A cover is needed over the draw actuator of an ice cream freezer, to keep splashes out and carry a service touch panel that faces the attendant. Measured from the barrel's axis at the freezer's front plate, the wall behind lies 152 mm back, with 3.4 mm holes 169 mm to each side at heights of 125 and 245 mm; a deck closes the top at 298 mm, lower covers, whose sides stand 165 mm to each side, end at 101 mm, the actuator reaches 51 mm forward and down to 115 mm, and a 25 mm piston stands 31 mm forward and rises to 106 mm. The panel needs a 196 × 136 mm opening and M3 screws at 220 × 130 mm, and is 28 mm deep behind its bezel; the cover must come off forwards for service, it is wiped daily, and 200 are needed a year.

The deck already closes the top, so the hood needs only a front, two sides and a floor. It is folded from one blank of 1.5 mm stainless 304, which stands daily wiping without paint.

Its front stands 91 mm ahead of the freezer plate. The panel's 28 mm body then ends 12 mm short of the actuator. The hood is 364 mm wide, so that 20 mm flanges turned inwards at the wall meet the given holes.

The floor lies at 102 mm, just over the lower covers. A 32 mm slot in it clears the piston by 3.5 mm on each side. The slot is open to the rear, so the hood can be drawn straight forwards with the piston in place.

The floor ends 2 mm ahead of the freezer plate, but the sides run on to the wall, 17 mm outside the lower covers. Plain sides would let splashes in from below, through a gap 15.5 mm wide and about 150 mm long under each side and a 2.5 mm seam beside the floor. So each side has a 25 mm lip along its lower edge, turned inwards and running from the front to the wall; it laps 8 mm over the lower cover. The lips lie level with the floor, 1 mm above the lower covers, and are welded to it. The 4 mm reliefs that the bends need at the four lower corners are filled with food-grade silicone.

Sheet of 1.5 mm is too thin for good M3 threads. Clinch nuts in the flanges and round the panel opening provide them.

CAD program (FreeCAD, mm):

```python
"""Hood."""

import FreeCAD as App
import Part
from FreeCAD import Vector

X, Y, Z = Vector(1, 0, 0), Vector(0, 1, 0), Vector(0, 0, 1)
SIDES = (-1, 1)
SKIN = 1.5
SHEET = 2
CLINCH = {3: 4.2, 4: 5.4}  # holes for the clinch nuts in sheet
BAY_Y = -100  # the back of the wall behind the hood
WALL_Y = BAY_Y - SHEET
DECK_Z = 1158
LANE_Y = -285
FREEZER_Y, FREEZER_Z = -254, 860
PISTON_Y = LANE_Y - FREEZER_Y
NOSE_TOP = 101
FLANGE = 20
LIP = 25  # along the sides' lower edges; it laps over the lower covers
HOOD_HALF, HOOD_Y = 182, -91
HOOD_SCREWS = [(HOOD_HALF - 13, z) for z in (125, 245)]
PANEL_Z = 202
PANEL_CUTOUT = (196, 136)
PANEL_SCREWS = (220, 130)


def grid(pitches, centre=(0, 0)):
    """The four corners of a bolt pattern."""
    return [(centre[0] + s * pitches[0] / 2, centre[1] + k * pitches[1] / 2) for s in SIDES for k in SIDES]


def at(axis, level, points):
    """Points given by their two other coordinates, at a level along an axis."""
    return [Vector(level, u, v) if axis.x else Vector(u, level, v) if axis.y else Vector(u, v, level) for u, v in points]


def block(xs, ys, zs):
    corner = Vector(min(xs), min(ys), min(zs))
    return Part.makeBox(abs(xs[1] - xs[0]), abs(ys[1] - ys[0]), abs(zs[1] - zs[0]), corner)


def holes(points, way, diameter, depth):
    return [Part.makeCylinder(diameter / 2, depth, p, way) for p in points]


def both(half):
    return -half, half


def folded(axis, span, points, t):
    """Folded sheet that runs along an axis. The points follow the outer face; the metal lies to their left (t > 0) or right."""
    radius = abs(t)
    face = [Vector(u, v, 0) for u, v in points]
    ways = [(b - a).normalize() for a, b in zip(face, face[1:])]
    lefts = [Vector(-w.y, w.x, 0) for w in ways]
    other = [p + (a + b) * (t / (1 + a.dot(b))) for p, a, b in zip(face, lefts[:1] + lefts, lefts + lefts[-1:])]
    outer = [(p.x, p.y) for p in face]
    inner = [(p.x, p.y) for p in other]
    section = Part.Face(Part.makePolygon(at(axis, span[0], outer + inner[::-1] + outer[:1])))
    sheet = section.extrude(axis * (span[1] - span[0]))
    for corners, r in ((inner[1:-1], radius), (outer[1:-1], radius + abs(t))):
        middles = at(axis, (span[0] + span[1]) / 2, corners)
        bends = [e for e in sheet.Edges if any((e.CenterOfMass - m).Length < 0.01 for m in middles)]
        sheet = sheet.makeFillet(r, bends)
    return sheet


wall, low, top = WALL_Y - FREEZER_Y, NOSE_TOP + 1, DECK_Z - FREEZER_Z
side = [(HOOD_HALF - FLANGE, wall), (HOOD_HALF, wall), (HOOD_HALF, HOOD_Y)]

hood = folded(Z, (low + 4, top), side + [(-x, y) for x, y in side[::-1]], -SKIN)
parts = [folded(X, both(HOOD_HALF - 4), [(HOOD_Y, low + 10), (HOOD_Y, low), (-2, low)], SKIN)]
for s in SIDES:  # the lips, level with the floor and welded to it
    edge = s * (HOOD_HALF - LIP)
    parts.append(folded(Y, (HOOD_Y + 4, wall - 4), [(s * HOOD_HALF, low + 10), (s * HOOD_HALF, low), (edge, low)], -s * SKIN))
    parts.append(block((edge, s * (HOOD_HALF - 4)), (wall - 5, wall - 0.5), (low, low + SKIN)))  # on under the flange to the wall
hood = hood.multiFuse(parts).removeSplitter()

# the piston rises through this slot, open at the floor's back edge
cuts = [
    Part.makeCylinder(16, SKIN, Vector(0, PISTON_Y, low)),
    block(both(16), (PISTON_Y, PISTON_Y + 40), (low, low + SKIN)),
]
cuts.append(block(both(PANEL_CUTOUT[0] / 2), (HOOD_Y, HOOD_Y + SKIN), [PANEL_Z + s * PANEL_CUTOUT[1] / 2 for s in SIDES]))
cuts += holes(at(Y, HOOD_Y, grid(PANEL_SCREWS, (0, PANEL_Z))), Y, CLINCH[3], SKIN)
cuts += holes([Vector(s * x, wall, z) for s in SIDES for x, z in HOOD_SCREWS], -Y, CLINCH[3], SKIN)
hood = hood.cut(cuts).removeSplitter()

result = hood
Part.show(result)
```
